A one-way coupling for a toy's turning drive: the ratchet wheel above must slip past it in one direction and take it along in the other. Heights are from the seat on the driven pinion, on their common axis.

- Driven pinion: a hexagon of 3.6 mm across flats, 1.3 mm high, carries this part. Its round seat has a radius of 3.25 mm.
- Ratchet: 10 teeth facing down, from radius 3.1 to 4.85 mm, crests at 0.75 mm and roots at 1.35 mm. They lie in a recess whose side wall is at radius 4.85 mm and turns with the ratchet. The ratchet has 0.2 mm of play upward.
- The gearbox floor is 0.55 mm below the seat.
- Driving way: 31 mN m, or up to 75 mN m if a child forces the torso round. Free way: a light drag is wanted, since it returns another gear.
- 55 rpm, greased, 200,000 a year.

With less than 2 mm between floor and ratchet there is no room for a separate spring. I mould hub, leaves and noses in one piece of nylon, which stands repeated bending.

Two leaves, 0.6 mm thick and 1.4 mm wide, curve round the hub. Their noses rise to 1.3 mm and overlap the crests by 0.55 mm. That is all the room above the floor: with a flat underside nothing is left for tolerance while the ratchet is down, and a nose that comes out a little high is pinched between crest and floor at each click unless it lifts the ratchet. So the underside of each leaf slopes up over its last 2 mm, to 0.2 mm at the end. Taken as straight, the leaf dips 0.58 mm at its end, where it has 0.55 + 0.2 = 0.75 mm, and stays at least 0.15 mm clear of the floor all along. Its curve also twists it, which leaves the outer edge less. Just behind the nose the leaf is still 0.5 mm thick, and a click bends it little there. The noses must keep their height, for with the ratchet up they overlap the crests by only 0.55 - 0.2 = 0.35 mm. These heights still need close control. Curving the leaves gives each about 9.6 mm of free length. Taken as a straight leaf, it then strains by only 1.5 x 0.6 x 0.55 / 9.6² = 0.5% at each click. The noses are opposite each other, so with 10 teeth both engage together.

At 75 mN m each nose takes 75 / (2 x 4) = 9.4 N. A free leaf would fail: 9.4 N x 7 mm on a section modulus of 0.2 mm³ is about 330 MPa. So the leaves lie 0.15 mm inside the recess's wall, which backs them as they bow out.

CAD program (build123d, mm):

```python
"""Pawl. Two curved leaves whose noses click under the ratchet in the free way and are taken along in the driving way, when the wall of the ratchet's recess backs the leaves."""

import math
from build123d import *

RATCHET_R = (3.3, 4.7)
PAWL_T = 0.6
PAWL_H = 1.3
PAWL_HEX = 3.6


def sin(a):
    return math.sin(math.radians(a))


def cos(a):
    return math.cos(math.radians(a))


def tan(a):
    return math.tan(math.radians(a))


def toward(at, distance, angle):
    return at[0] + distance * cos(angle), at[1] + distance * sin(angle)


Z = Vector(0, 0, 1)


def rod(d, at, way, length, draft=0.0):
    """A round boss or hole, d across where it starts; it narrows by draft degrees a side."""
    plane = Plane(at, z_dir=way)
    return Solid.make_cone(d / 2, d / 2 - length * tan(draft), length, plane) if draft else Solid.make_cylinder(d / 2, length, plane)


def outline(corners, grow=0.0):
    """A flat face through corners (u, v) or (u, v, radius), moved outward by grow."""
    points = [Vector(*c[:2]) for c in corners]
    if sum(a.cross(b).Z for a, b in zip(points, points[1:] + points[:1])) < 0:
        return outline(corners[::-1], grow)
    turns = []
    for before, at, after, corner in zip(points[-1:] + points, points, points[1:] + points[:1], corners):
        a, b = (at - before).normalized(), (after - at).normalized()
        at = at + (a + b).cross(Z) * (grow / (1 + a.dot(b)))
        radius = corner[2] + math.copysign(1, a.cross(b).Z) * grow if len(corner) > 2 else 0
        half = a.get_angle(b) / 2
        turns.append([at - a * radius * tan(half), at + (b - a).normalized() * radius * (1 / cos(half) - 1), at + b * radius * tan(half)] if radius > 0.05 else [at])
    edges = []
    for turn, following in zip(turns, turns[1:] + turns[:1]):
        edges += [Edge.make_three_point_arc(*turn)] if len(turn) == 3 else []
        edges += [Edge.make_line(turn[-1], following[0])] if (turn[-1] - following[0]).length > 1e-6 else []
    return Face(Wire(edges))


def prism(plane, corners, length, draft=0.0, grow=0.0):
    """The outline drawn out of its plane (backward if length is negative), narrowing by draft."""
    face = outline(corners, grow)
    solid = Solid.extrude_taper(face, Z * abs(length), draft) if draft else Solid.extrude(face, Z * abs(length))
    return (solid.mirror(Plane.XY) if length < 0 else solid).moved(plane.location)


def level(z):
    return Plane.XY.offset(z)


def hexagon(across, z0, z1):
    return prism(level(z0), [toward((0, 0), across / math.sqrt(3), 60 * k) for k in range(6)], z1 - z0)


def around(shape, count, start=0.0):
    return [shape.rotate(Axis.Z, start + 360 * k / count) for k in range(count)]


def saw_tooth(corners, radii):
    """A tooth on a wheel's face, between two radii; its corners are (angle, z)."""
    return Solid.make_loft([Wire.make_polygon([(r, r * tan(angle), z) for angle, z in corners]) for r in radii], ruled=True)


with BuildPart() as pawl:
    inner, outer = RATCHET_R
    with BuildSketch():
        with BuildLine():
            rim, eye = CenterArc((0, 0), outer, 0, 165), CenterArc((0, 0), inner, 0, 138)
            Line(rim @ 0, eye @ 0)
            Polyline(rim @ 1, toward((0, 0), 2.6, 165), toward((0, 0), 2.6, 130), eye @ 1)
        add(make_face().rotate(Axis.Z, 180))
    extrude(amount=PAWL_T)
    # The underside slopes up over each leaf's last 2 mm, to 0.2 mm at the end, and clears the floor when the nose dips
    add(around(prism(Plane.YZ.offset(2.5), [(-0.5, 0.25), (2.5, -0.05), (-0.5, -0.05)], 2.5), 2), mode=Mode.SUBTRACT)
    add([rod(5.8, (0, 0, 0), Z, PAWL_H), *around(saw_tooth([(0.4, PAWL_T), (0.6, PAWL_H), (5, PAWL_H), (16, PAWL_T)], (inner + 0.02, outer - 0.22)), 2)])
    add(hexagon(PAWL_HEX - 0.03, 0, PAWL_H), mode=Mode.SUBTRACT)

result = pawl.part
```
